Eight keys on a toy's arched back press rubber domes on one flat board. This part guides their stems, stops them and clamps the dome mat. Millimetres; x from the nose, z from the floor.
- Board: x 44.5 to 108, 48.4 wide, corners R7, top at z 35.2; 2.0 holes at (53.4, ±21.4).
- Mat: 1 thick from x 55.5 back; domes 9 across, tops at z 39; a 5.4 hole at (103, −16) lets this part's screw boss through to the board.
- Shell: three 5 mm bosses end at z 41.1, at (48.5, ±17.5) and (103, −16); 2.3 screws come from below.
- Stems, 4.4 mm crosses, cross z 39 at (63.2, 0), (83.1, 0), (100.1, 0), (64.2, ±18.1), (86.7, −18.3), (84.5, 18.3), (101.4, 14.4). The outer five lean outward 23° to 25°, the others up to 9° fore and aft.
- Shoulders 8.4 wide must land at z 42.9; pressed skirts reach z 41.2.
- 25 N on a key; fitted from below.
- 100,000 a year.

The skirts leave only z = 41.1 for a flat top, yet the shoulders must land at 42.9. So the part is a shallow tray, open side down, with a 1.8 mm plate and a separate sleeve standing up round each stem. Plate and sleeve together are 3.6 mm deep. The top 0.8 mm is a flared lead-in, and the 2.8 mm below it guide the stem with about 0.15 mm play, except on a leaning stem's inner side.

The leaning stems are the difficulty, because the guide comes on straight from below. Each hole slants with its stem on the outer side and stays upright on the inner side. That lets the guide slide on, and lets the mould open without slides.

The shoulders land on the sleeve's ends, about 3.5 mm² in all, so 25 N gives 7 MPa. ABS is enough.

The rim and 1.2 mm ribs end at z 36.2, level with the top of the mat's sheet. They keep it down on the board between the domes, but do not squeeze it. So the mat is held but not yet clamped, as the brief asks: rim and ribs must end 0.1 mm lower, at z 36.1, while the bosses that rest on the board stay at z 35.2. Three cups centre the guide on the shell's bosses, and two tapered pins centre the board, so keys, domes and pads share one location.

The part in CadQuery (millimetres):

```python
"""Key guide. Built in place: a tray, open side down, whose rim and ribs hold the mat and whose sleeves guide the stems.
Three cups centre it on the back shell's bosses, and two pins centre the board on it."""

from math import hypot, radians, tan
import cadquery as cq

DRAFT = 1.0
LEAST_DRAFT = 0.55
KEYS = {
    "Times key": ((62, 0, 56), 0, 4, (16.4, 16), 7.5, "times", "#ffcf1f"),
    "Clear key": ((82.8, 0, 57), 0, 1, (16.4, 16), 7.5, "ring", "#1474d4"),
    "Sound key": ((102.8, 0, 55.8), 0, -9, (15.4, 16), 11, "bar", "#ff7a1c"),
    "Plus key": ((63.3, -24.4, 52.4), 25, 4, (18.2, 14.4), 9.5, "plus", "#12b52e"),
    "Equals key": ((87, -25, 53.4), 25, -1, (18.2, 14.4), 10, "equals", "#ff6318"),
    "Reverse key": ((63.3, 24.4, 52.4), -25, 4, (18.2, 14.4), 9.5, "divide", "#f0287d"),
    "Left key": ((84.8, 25, 53.4), -25, -1, (16.4, 14.4), 10, "minus", "#12b52e"),
    "Right key": ((103.2, 20.8, 54), -23, -7, (13.4, 13), 12.5, "", "#ffcf1f"),
}
STEM = 4.4
STEM_PLAY = 0.15
SHOULDER = 8.4
BOARD_Z, BOARD_T, BOARD_X, BOARD_HALF, BOARD_R = 34, 1.2, (44.5, 108), 24.2, 7
BOARD_SCREWS = ((48.5, -17.5), (48.5, 17.5), (103, -16))
PEG_HOLE = 2
BOARD_PINS = ((53.4, -21.4), (53.4, 21.4))
MAT_Z = BOARD_Z + BOARD_T
MAT_T = 1
MAT_FROM = 55.5
DOME_TOP = 39
GUIDE_Z = 39.3
GUIDE_TOP = 41.1
SLEEVE_TOP = 42.9
LEAD_IN = 0.4
CLEAR = 2.6
BOSS_D = 5
SIDES = (-1, 1)


def post(at, d, tip, root, draft=DRAFT):
    """An upright round post, or the pin for a hole: d across at the height tip, growing toward root."""
    grown = d / 2 + abs(root - tip) * tan(radians(draft))
    return cq.Solid.makeCone(d / 2, grown, abs(root - tip), cq.Vector(*at, tip), cq.Vector(0, 0, root - tip))


def pad(at, size, tip, root, draft=DRAFT):
    """The same with a rectangular section."""
    grow = abs(root - tip) * tan(radians(draft))
    return (
        cq.Workplane("XY", origin=(*at, tip))
        .rect(*size)
        .workplane(offset=root - tip)
        .rect(size[0] + 2 * grow, size[1] + 2 * grow)
        .loft(ruled=True)
    )


def rounded(length, width, radius):
    return cq.Sketch().rect(length, width).vertices().fillet(radius)


def key_axis(name):
    at, roll, pitch = KEYS[name][:3]
    place = (
        cq.Location(at)
        * cq.Location((0, 0, 0), (0, 1, 0), -pitch)
        * cq.Location((0, 0, 0), (1, 0, 0), roll)
    )
    return cq.Plane(place).zDir


def key_foot(name, z):
    """Where the key's axis passes the height z."""
    top, axis = cq.Vector(KEYS[name][0]), key_axis(name)
    return top + axis * ((z - top.z) / axis.z)


def board_outline(inset=0.0):
    return rounded(BOARD_X[1] - BOARD_X[0] - 2 * inset, 2 * (BOARD_HALF - inset), BOARD_R - inset)


def sleeve_section(name, z, grow=0.0):
    """The plane, length and width of the hole round a stem at the height z. The outer side slants with the stem; the inner side is upright, so that the guide goes on from below, and bears on the stem's tip."""
    axis = key_axis(name)
    slope, way = hypot(axis.x, axis.y) / axis.z, cq.Vector(axis.x, axis.y, 0).normalized()
    grow += (z - DOME_TOP) * tan(radians(LEAST_DRAFT))
    inner = STEM / 2 / axis.z + max(STEM_PLAY - (GUIDE_Z - DOME_TOP) * slope, 0.05) + grow
    outer = (STEM / 2 + STEM_PLAY) / axis.z + (z - DOME_TOP) * slope + grow
    centre = key_foot(name, DOME_TOP) + way * ((outer - inner) / 2) + cq.Vector(0, 0, z - DOME_TOP)
    plane = cq.Plane(origin=centre, xDir=way, normal=cq.Vector(0, 0, 1))
    return plane, inner + outer, STEM + 2 * (STEM_PLAY + grow)


def stem_sleeve(name, wall=1.1):
    plane, length, _ = sleeve_section(name, SLEEVE_TOP)
    height = SLEEVE_TOP - GUIDE_TOP + 0.1
    grow = height * tan(radians(DRAFT))
    return (
        cq.Workplane(plane)
        .workplane(offset=-height)
        .placeSketch(rounded(length + 2 * (wall + grow), SHOULDER + 2 * grow, 1.6 + grow))
        .extrude(height, taper=DRAFT)
    )


def stem_guide(name):
    """The hole through plate and sleeve, with a lead-in at its mouth."""
    wires = []
    for z, grow in ((DOME_TOP, 0), (SLEEVE_TOP - 2 * LEAD_IN, 0), (SLEEVE_TOP + 0.05, LEAD_IN)):
        plane, length, width = sleeve_section(name, z, grow)
        wires.append(cq.Workplane(plane).rect(length, width).val())
    return cq.Solid.makeLoft(wires, True)


rim = MAT_Z + MAT_T
base = cq.Workplane("XY", origin=((BOARD_X[0] + BOARD_X[1]) / 2, 0, rim))
guide = base.placeSketch(board_outline()).extrude(GUIDE_TOP - rim, taper=DRAFT)
guide = guide.cut(base.placeSketch(board_outline(1.3)).extrude(GUIDE_Z - rim, taper=DRAFT, combine=False))

for x in (MAT_FROM + 1, 74, 93):
    guide = guide.union(pad((x, 0), (1.2, 2 * BOARD_HALF - 2), rim, GUIDE_Z + 0.1))
for side in SIDES:
    at = ((MAT_FROM + BOARD_X[1]) / 2, side * 8.4)
    guide = guide.union(pad(at, (BOARD_X[1] - MAT_FROM - 2, 1.2), rim, GUIDE_Z + 0.1))
for at in BOARD_SCREWS:
    guide = guide.union(post(at, BOSS_D, MAT_Z, GUIDE_Z + 0.1))
for x, y in BOARD_SCREWS[:2]:
    guide = guide.union(pad((x - BOSS_D / 2 + 0.3, y), (2.6, 3.6), rim, GUIDE_Z + 0.1))
for at in BOARD_PINS:
    guide = guide.union(post(at, PEG_HOLE + 1.4, MAT_Z, GUIDE_Z + 0.1))
    guide = guide.union(post(at, PEG_HOLE - 0.15, BOARD_Z - 0.4, MAT_Z + 0.1, LEAST_DRAFT))
    guide = guide.union(post(at, 1, BOARD_Z - 1.4, BOARD_Z - 0.4, 20))
for name in KEYS:
    guide = guide.union(stem_sleeve(name))
for at in BOARD_SCREWS:
    guide = guide.union(post(at, BOSS_D + 2.4, SLEEVE_TOP, GUIDE_TOP - 0.1))

for at in BOARD_SCREWS:
    guide = guide.cut(post(at, BOSS_D + 0.15, GUIDE_TOP, SLEEVE_TOP + 0.1))
    guide = guide.cut(post(at, BOSS_D, SLEEVE_TOP - 2 * LEAD_IN, SLEEVE_TOP + 0.1, 30))
    guide = guide.cut(post(at, CLEAR, GUIDE_TOP + 0.1, MAT_Z - 0.1, 0.6))
for name in KEYS:
    guide = guide.cut(stem_guide(name))

result = guide
```
